- Two of these hang under the last tube of a basket boom and hold the fixed end of the cylinder that keeps the basket level.
- The tube is 200 square, with walls of 10 and outer corners rounded by 20. The cylinder's pin, 40 in diameter, lies 90 below its underside.
- The cylinder's eye is 139 wide and 80 across. It sits between the two parts with 0.5 of play at each side.
- Motion: the cylinder swings in the upright plane as the boom rises.
- Worst load: 275 kN, nearly along the tube, when the cylinder's valve reaches its holding pressure. In normal work it is far less.
- Rain, rock dust and hosing down.
- Each rig has two baskets; 30 rigs a year make 120 parts.

Each lug takes half the load, 137.5 kN, in its own plane, so a fairly thin plate will do. It is S355, 20 thick, cut to outline, bored to 40, bevelled along the foot, welded to the tube's underside and painted.

Round the pin the eye has a radius of 42. That leaves 44 of width beside the bore: 137,500/(44 × 20) = 156 MPa. The pin's pressure on the bore is 137,500/(40 × 20) = 172 MPa. It moves slowly and rarely sees that load, so there is no bush.

The foot decides the length. The load acts 90 below it, so the moment is 12.4 kNm. A foot 115 long has 44,000 mm³ and reaches 281 MPa at the holding pressure, under the yield of 345 at this thickness. A foot only as long as the eye is wide, 84, would reach 526 MPa. The sides therefore spread from the eye to the tube, 45 to one side of the pin and 70 to the other.

The foot is bevelled from both faces. Each lug stands from 70 to 90 off the tube's middle, but the flat underside ends at 80, where the corner's radius begins. The outer half of a square-cut foot would be clear of the tube, by 2.7 at the outer face, while the 281 MPa counts on all 20 of thickness being joined. A 45° bevel 9 deep from each face leaves 2 in the middle of the edge, where the flat ends. The foot is welded through over its whole length, from outside and from between the lugs, and the root is gouged clean before the second side is welded. The longer side of the foot points the same way on both lugs of a boom, so a bevel from the outer face alone would make 60 parts left-hand and 60 right-hand. With two bevels all 120 are alike.

CAD program (CadQuery, mm):

```python
"""Level lug. The origin is the pin's centre, on one face of the plate, and y runs up to the tube's underside. LEVEL_BASE ends with the pin's height from the tube's middle."""

import math
import cadquery as cq

CHEEK_T = 20
FLY_SIZE = 200
LEVEL_BASE = (-850, 0, -190)
FOOT_LAND = 2  # what the two bevels leave of the foot's edge
EYE_R = 42


def tangent_point(corner, side):
    """Where the line from a corner touches the eye's circle; side is -1 for the right flank, 1 for the left."""
    angle = math.atan2(corner[1], corner[0]) + side * math.acos(EYE_R / math.hypot(*corner))
    return EYE_R * math.cos(angle), EYE_R * math.sin(angle)


foot, bevel = -LEVEL_BASE[2] - FLY_SIZE / 2, (CHEEK_T - FOOT_LAND) / 2
right, left = (70, foot), (-45, foot)

piece = (
    cq.Workplane("XY")
    .moveTo(*tangent_point(right, -1))
    .lineTo(*right)
    .lineTo(*left)
    .lineTo(*tangent_point(left, 1))
    .threePointArc((0, -EYE_R), tangent_point(right, -1))
    .close()
    .moveTo(0, 0)
    .circle(40 / 2)
    .extrude(CHEEK_T)
)

# Bevels for a weld through the whole thickness: the tube's corner falls away under the outer half of the foot
piece = piece.faces(">Y").edges("|X").chamfer(bevel)

result = piece
```
